- End plate of a small electric vacuum gripper. It closes the plastic housing and holds the stem of the suction cup.
- Datum: outer face of the housing's floor, 74.8 mm square with rounded corners. The floor has a 36 mm hole in its middle and clearance holes on a 60 mm square.
- The lid's inner face lies 44 mm behind the datum, with M3 threads, 7 mm deep, on the same 60 mm square. The housing is clamped between lid and plate.
- Stem: M10 × 1 thread, 11 mm long, with a 2 mm relief between it and a 12 mm shoulder. The cup sits 43 mm beyond the shoulder, grips with its lip 9 mm further out, and lets go at 10 N.
- The pump inside ends 10 mm behind the datum. It blows its exhaust into the housing, and the air must get out.
- Mass counts against the robot's payload. Dry hall, visible, 1,500 a year.

The plate must hold a long stem straight and stay light. A side pull of 10 N at the cup's lip, 43 + 9 = 52 mm out, is only 0.52 N m, so 6 mm of 6061-T6 is ample. The stem's thread, though, is 11 mm long. A 20 mm boss, 7 mm high, gives it 13 mm, and reaches through the housing's hole where there is room. Plate and boss are milled in one piece.

At 73 mm square with 7 mm corners the plate stays just inside the housing's edge, and a 2.5 mm bevel finishes its outer rim.

Four holes on the 60 mm square take M3 × 55 screws. Their heads sit 1 mm deep, so 55 − 5 − 44 = 6 mm of thread enters the lid, short of the bottom.

A 3 mm hole, 14 mm from the centre, lets the exhaust out. It lies between boss and rim of the housing's hole, so nothing covers it.

The model, in CadQuery:

```python
"""Gripper manifold. z points out toward the cup, and the brief's datum lies at z = 87."""

import cadquery as cq

CLEAR = {3: 3.4, 4: 4.5, 5: 5.5, 8: 9}
MANIFOLD_Z = 87
STEM_Z = 93
MANIFOLD_SIZE = (73, 73, 7)
MANIFOLD_BEVEL = 2.5
TIE_SCREWS = (30, 30)
MANIFOLD_BOSS = (20, 7)

length, width, corner = MANIFOLD_SIZE
boss_d, boss_height = MANIFOLD_BOSS

plate = (
    cq.Workplane("XY", origin=(0, 0, MANIFOLD_Z))
    .rect(length, width)
    .extrude(STEM_Z - MANIFOLD_Z)
    .edges("|Z")
    .fillet(corner)
    .faces(">Z")
    .edges()
    .chamfer(MANIFOLD_BEVEL)
)
boss = cq.Workplane("XY", origin=(0, 0, MANIFOLD_Z)).circle(boss_d / 2).extrude(-boss_height)

result = (
    plate.union(boss)
    .faces(">Z")
    .workplane(origin=(0, 0, STEM_Z))
    .hole(10)  # M10 fine, threaded right through
    .pushPoints([(0, 14)])
    .hole(3)  # the pump's exhaust
    .rarray(2 * TIE_SCREWS[0], 2 * TIE_SCREWS[1], 2, 2)
    .cboreHole(CLEAR[3], 6, 1)
)
```
